Gas from an inflated abdomen comes up a grasper's shaft and must stop at this cap. It has to hold 0.04 bar while a rod slides through it.

Measure from the rear end of the handle's nipple. The nipple is 6 mm across, with a 5.3 mm groove from 5.5 to 2.5 mm ahead of its end. Its last 1.5 mm tapers. The shaft tube, 4.2 mm across, stands out 4 mm behind the nipple. From it comes a polished 2 mm stem, which slides 1.7 mm and ends in a 2.97 mm ball. Two flats on the stem begin 8.7 mm behind the nipple with the jaws shut and 7 mm behind it with them open, and no seal can ride on them.

Room: the handle begins 8.4 mm ahead, and has a notch whose floor is 5.4 mm from the axis. The lever's head comes within 7.4 mm behind.

Staff pull the cap off over the ball before each wash and put it back on afterwards. Steam is at 134 C. We make 3,000 instruments a year.

Silicone stretches over the ball and stands the steam. Compression moulding suits the volume, and a single core forms both sealing faces, so neither carries a flash line.

There are two leak paths, so there are two seals. A band of 3.5 mm bore grips the 4.2 mm tube and closes the gap between tube and nipple. A lip of 1.6 mm bore, 1 mm long, hugs the sliding 2 mm stem. The lip is shorter than the band, because it adds drag to every stroke.

The front bore is 5.3 mm on the 6 mm nipple. A rib of 4.6 mm bore drops into the groove and keeps the cap on. The mouth flares to 6.6 mm so it starts easily.

Outside, the cap is 14.5 mm long and 10 mm across at the front rim, which leaves 0.4 mm to the notch as moulded and about 0.2 mm once stretched on. An 8 mm waist between two rims gives wet fingers a hold.

CAD program (OpenSCAD, mm):

```openscad
// Seal cap. X runs to the rear from the cap's front rim, which lies 8 mm ahead of the nipple's end.
//
// The socket is the part of the handle that ends in the nipple. SOCKET_X and CAP_X place the front ends of socket and cap, from the instrument's tip.

$fn = 96;

SOCKET_X = 320;
CAP_X = 338.5;
LEAD_IN = 0.3;
STUB_D = 4.2;
SOCKET_D = 6;
SOCKET_L = 26.5;
// groove that the cap snaps into
NECK_D = 5.3;
NECK_FROM = 21;
NECK_TO = 24;
CAP_L = 14.5;
CAP_R = 5;
CAP_BLEND = 0.8;
CAP_SKIN = [[CAP_L, 4.8], [12, 4.8], [10, 4], [4, 4], [2.5, CAP_R], [0, CAP_R]];
CAP_END = 2;     // end wall
CAP_GRIP = 0.7;  // undersize on nipple and stub
LIP_D = 1.6;     // hole for the rod
EPS = 0.01;

// The inside of the cap as moulded: a flared mouth, a rib for the socket's groove, a band for the tube, a lip for the rod.
// Half section, carried on below the axis to clear the whole lower side of the profile.
module cap_room() {
    wide = (SOCKET_D - CAP_GRIP) / 2;
    neck = (NECK_D - CAP_GRIP) / 2;
    band = (STUB_D - CAP_GRIP) / 2;
    rib_from = SOCKET_X + NECK_FROM - CAP_X;
    rib_to = SOCKET_X + NECK_TO - CAP_X;
    nipple = SOCKET_X + SOCKET_L - CAP_X;
    lip = LIP_D / 2;
    ramp = CAP_END / 2;
    floor_x = CAP_L - CAP_END;
    mouth = SOCKET_D / 2 + LEAD_IN;

    polygon([
        [-EPS, -CAP_R - EPS], [CAP_L + EPS, -CAP_R - EPS], [CAP_L + EPS, lip],
        [floor_x + ramp, lip], [floor_x, band], [nipple + ramp, band], [nipple, wide],
        [rib_to, wide], [rib_to, neck], [rib_from + ramp, neck], [rib_from, wide],
        [ramp, wide], [0, mouth], [-EPS, mouth]
    ]);
}

// Outer skin with all its corners blended; the square corners lie below the axis.
module profile() {
    offset(r = -CAP_BLEND) offset(delta = CAP_BLEND)
        offset(r = CAP_BLEND) offset(delta = -CAP_BLEND)
            polygon(concat([[0, -CAP_R], [CAP_L, -CAP_R]], CAP_SKIN));
}

module cap() {
    rotate([0, 90, 0])
        rotate_extrude()
            mirror([1, -1])  // radius along x, length along y
                difference() {
                    profile();
                    cap_room();
                }
}

cap();
```
